We need a lid for the gear case of a pallet truck's drive wheel; it also carries the brake. Measure outward from the lid's joint face, which a 0.5 mm gasket parts from the case; heights start at the motor axis, angles at the top, anticlockwise from outside.

The case has radius 64 mm round the motor axis and 70 round a countershaft 60 higher, cut flat at 123. M6 threads: radius 56.5 at ±95° and ±150°; 62.5 round the countershaft at ±35° and ±92°. 6 mm dowels: 57.5 at −135°; 62.5 round the countershaft at 63°.

Inside, a 98 mm gear reaches 3 out, its hub 5.5. The countershaft's needle bearing, 16 × 10, starts at 6 and takes 4.2 kN. The 14 mm motor shaft needs a 24 × 7 seal from 5.5. Beyond the seal a 22 mm slinger ring, 1.5 thick, turns with the shaft from 15. The brake, Ø83, 6 N m, sits at 18 on three M4, Ø72, at 60/180/300°.

Grease inside must be topped up and vented. 40,000 a year.

Bearing, seal, brake and joint all meet in one shallow lid, so I die cast it in A380 and machine only the fits. The general wall is 4.5 mm, and the hollow follows the bosses of the screws and dowels.

At 4.2 kN the needle bearing presses on its seat with 4,200 / (16 × 10) = 26 MPa, which the alloy takes inside a 4.5 mm wall. The seat is blind, so no grease gets out there. An 85 mm raised seat brings the brake out to 18 mm, with tapped bosses behind it.

Grease that passes the shaft seal must not reach the brake lining: a 27 mm recess collects it and a 5 mm groove drains it below. The dowel holes are 6.04 mm, so the lid slips over its dowels. Two M6 holes take a grease nipple and a relief valve. A notch at the top edge gives a lever somewhere to start.

The model, in build123d:

```python
"""Gearbox cover, drawn with X up and Z outward along the motor axis, here called the axle; the lid's joint face is at Z = 77, not 0."""

import math
from build123d import *

CENTRES = 60
OUTER_BEARING, OUTER_BEARING_Z = (12, 16, 10), 83  # HK 1210, running on the hardened journal; C0 6.2 kN against 4.2
CUP_SEAT_D = OUTER_BEARING[1] - 0.03  # R6, in light metal
DECK_X = 123
DECK_BACK = 65
CASE_R, CASE_Z = (64, 70), 76.5  # round the axle, round the countershaft
ROOM_R = (50, 55)
EDGE_BREAK = 0.4
GASKET_T, LAND_W = 0.5, 5.5
COVER_Z, COVER_ROOM_Z = (CASE_Z + GASKET_T, 86), 81.5
BRAKE_Z, BRAKE_SEAT_D, BULGE_D, COVER_WALL = 95, 85, 42, 4.5
COVER_CIRCLES = (56.5, 62.5)
COVER_ANGLES = ((-150, -95, 95, 150), (-92, -35, 35, 92))
COVER_SPOT_D, COVER_SPOT_Z = 11, 85.5
PRY_NOTCH = (4, 9, 3.5)
NIPPLE_X = 105
RELIEF_AT = (78, -40)
COVER_SEAL, COVER_SEAL_Z, COVER_EYE = (14, 24, 7), 82.5, 19
COVER_RECESS, DRAIN, DRAIN_ANGLE = (27, 4), (5, 2), 200  # what passes the seal is flung off here and runs out under the brake
DOWEL_D = 6
COVER_DOWEL_D = DOWEL_D + 0.04
BRAKE_PCD = 72
BRAKE_ANGLE = 60
THREADS = {3: (0.5, 3.4), 4: (0.7, 4.5), 5: (0.8, 5.5), 6: (1, 6.6), 8: (1.25, 9)}
CASE_TAP = (6, 13, 16)
BRAKE_TAP = (4, 8.5, 10.5)
UP = (Align.CENTER, Align.CENTER, Align.MIN)
DOWN = (Align.CENTER, Align.CENTER, Align.MAX)


def polar(radius, angle, x=0):
    return (x + radius * math.cos(math.radians(angle)), radius * math.sin(math.radians(angle)))


def clear(size):
    return THREADS[size][1]


def tap_drill(size):
    return round(size - THREADS[size][0] + 1e-6, 1)


COVER_SCREWS = [polar(r, a, x) for r, x, angles in zip(COVER_CIRCLES, (0, CENTRES), COVER_ANGLES) for a in angles]
COVER_DOWELS = [polar(COVER_CIRCLES[1], 63, CENTRES), polar(COVER_CIRCLES[0] + 1, -135)]
BRAKE_SCREWS = [polar(BRAKE_PCD / 2, BRAKE_ANGLE + a) for a in (0, 120, 240)]


def at(z, points=((0, 0),)):
    return Locations(*[(x, y, z) for x, y in points])


def sink(d, depth):
    """A round hole downward from each current place."""
    Cylinder(d / 2, depth, align=DOWN, mode=Mode.SUBTRACT)


def lead_in(d, size):
    """A 45 degree chamfer at the mouth of a hole."""
    Cone(d / 2 - 0.2, d / 2 + size, size + 0.2, align=DOWN, mode=Mode.SUBTRACT)


def tapped(size, thread, drilled):
    sink(size, thread)
    sink(tap_drill(size), drilled)
    lead_in(size, 0.3)


def drafted(sketch, height, angle):
    """A sketch raised by height, its sides leaning in by angle."""
    with BuildPart() as prism:
        extrude(sketch, amount=height, dir=(0, 0, 1))
        sides = prism.faces().filter_by(lambda face: abs(face.normal_at().Z) < 0.01)
        draft(sides, Plane.XY.offset(sketch.bounding_box().min.Z), angle)
    return prism.part


def case_outline(radii, z, grow=0.0):
    """Two circles, round the axle and the countershaft, and their tangents."""
    low, high = radii[0] + grow, radii[1] + grow
    angle = 90 + math.degrees(math.asin((high - low) / CENTRES))
    with BuildSketch(Plane.XY.offset(z)) as outline:
        with BuildLine():
            lower = ThreePointArc(polar(low, angle), (-low, 0), polar(low, -angle))
            upper = ThreePointArc(polar(high, -angle, CENTRES), (CENTRES + high, 0), polar(high, angle, CENTRES))
            Line(lower @ 1, upper @ 0)
            Line(upper @ 1, lower @ 0)
        make_face()
    return outline.sketch


def joint_outline(z):
    """The gear case at its joint, cut off flat at the top."""
    return split(case_outline(CASE_R, z), Plane.YZ.offset(DECK_X), Keep.BOTTOM, mode=Mode.PRIVATE)


def cover_skin(edge=0.0):
    """The cover's outside, with the brake's seat and the bulge over the countershaft; their edges are broken by edge."""
    with BuildPart() as skin:
        extrude(joint_outline(COVER_Z[0]), amount=COVER_Z[1] - COVER_Z[0], taper=2)
        fillet(skin.edges().group_by(Axis.Z)[-1], 1.5)
        for x, d in ((0, BRAKE_SEAT_D), (CENTRES, BULGE_D)):
            with BuildPart() as boss:
                with at(COVER_Z[1], [(x, 0)]):
                    Cone(d / 2 + 0.5, d / 2, BRAKE_Z - COVER_Z[1], align=UP)
                if edge:
                    chamfer(boss.edges().group_by(Axis.Z)[-1], edge)
    return skin.part


def cover_land(z):
    """The inner edge of the joint's land, round the bosses of screws and dowels."""
    with BuildSketch(Plane.XY.offset(z)) as land:
        add(case_outline(CASE_R, 0, -LAND_W))
        with Locations((CENTRES + ROOM_R[1], 0)):
            Rectangle(20, 2 * DECK_BACK, align=(Align.MIN, Align.CENTER), mode=Mode.SUBTRACT)
        with Locations(*COVER_SCREWS, *COVER_DOWELS):
            Circle(LAND_W + 0.5, mode=Mode.SUBTRACT)
    return land.sketch


def cover_room():
    """The cover's hollow, which leaves the hubs of seal and needle bearing, and bosses for the brake's screws."""
    deep = BRAKE_Z - COVER_WALL - COVER_ROOM_Z
    with BuildPart() as room:
        add(drafted(cover_land(COVER_Z[0] - 2), COVER_ROOM_Z - COVER_Z[0] + 2, 5))
        with BuildPart():
            with at(COVER_ROOM_Z):
                Cone(BRAKE_SEAT_D / 2 - COVER_WALL + 0.6, BRAKE_SEAT_D / 2 - COVER_WALL, deep, align=UP)
                Cone(COVER_SEAL[1] / 2 + 4, COVER_SEAL[1] / 2 + 4.6, deep, align=UP, mode=Mode.SUBTRACT)
            with at(COVER_ROOM_Z, BRAKE_SCREWS):
                Cone(4.5, 5.1, deep, align=UP, mode=Mode.SUBTRACT)
        with BuildPart():
            with at(COVER_ROOM_Z, [(CENTRES, 0)]):
                Cone(BULGE_D / 2 - 3, BULGE_D / 2 - 3.6, deep, align=UP)
            with at(OUTER_BEARING_Z, [(CENTRES, 0)]):
                Cone(OUTER_BEARING[1] / 2 + 4.5, OUTER_BEARING[1] / 2 + 5.1, deep, align=UP, mode=Mode.SUBTRACT)
        fillet(room.edges().group_by(Axis.Z)[-1], 1)
    return room.part


skin, room = cover_skin(EDGE_BREAK), cover_room()
with BuildPart() as cover:
    add(skin)
    chamfer(cover.edges().group_by(Axis.Z)[0], EDGE_BREAK)
    add(room, mode=Mode.SUBTRACT)
    with Locations((DECK_X, 0, COVER_Z[0])):
        Box(2 * PRY_NOTCH[0], PRY_NOTCH[1], PRY_NOTCH[2], align=UP, mode=Mode.SUBTRACT)
    with at(COVER_Z[1], COVER_SCREWS):
        sink(COVER_SPOT_D, COVER_Z[1] - COVER_SPOT_Z)
        sink(clear(CASE_TAP[0]), COVER_Z[1] - COVER_Z[0])
    with at(COVER_Z[1], [(NIPPLE_X, 0), RELIEF_AT]):
        sink(6, COVER_Z[1] - COVER_ROOM_Z)
    with at(BRAKE_Z, BRAKE_SCREWS):
        tapped(*BRAKE_TAP)
    # slinger's recess and its drain, dowel holes, seal and bearing seats
    with at(BRAKE_Z):
        sink(*COVER_RECESS)
        Box(BRAKE_SEAT_D / 2 + 1, *DRAIN, rotation=(0, 0, DRAIN_ANGLE), align=(Align.MIN, Align.CENTER, Align.MAX), mode=Mode.SUBTRACT)
    with Locations(*[Pos(x, y, COVER_Z[0]) * Rot(X=180) for x, y in COVER_DOWELS]):
        sink(COVER_DOWEL_D, COVER_Z[1] - COVER_Z[0])
        lead_in(COVER_DOWEL_D, 0.3)
    with Locations(Pos(0, 0, COVER_ROOM_Z) * Rot(X=180)):
        sink(COVER_EYE, BRAKE_Z - COVER_ROOM_Z)
        sink(COVER_SEAL[1], COVER_SEAL_Z + COVER_SEAL[2] - COVER_ROOM_Z)
        lead_in(COVER_SEAL[1], 0.7)
    with Locations(Pos(CENTRES, 0, OUTER_BEARING_Z) * Rot(X=180)):
        sink(CUP_SEAT_D, OUTER_BEARING[2])
        lead_in(CUP_SEAT_D, 0.5)

result = cover.part
```
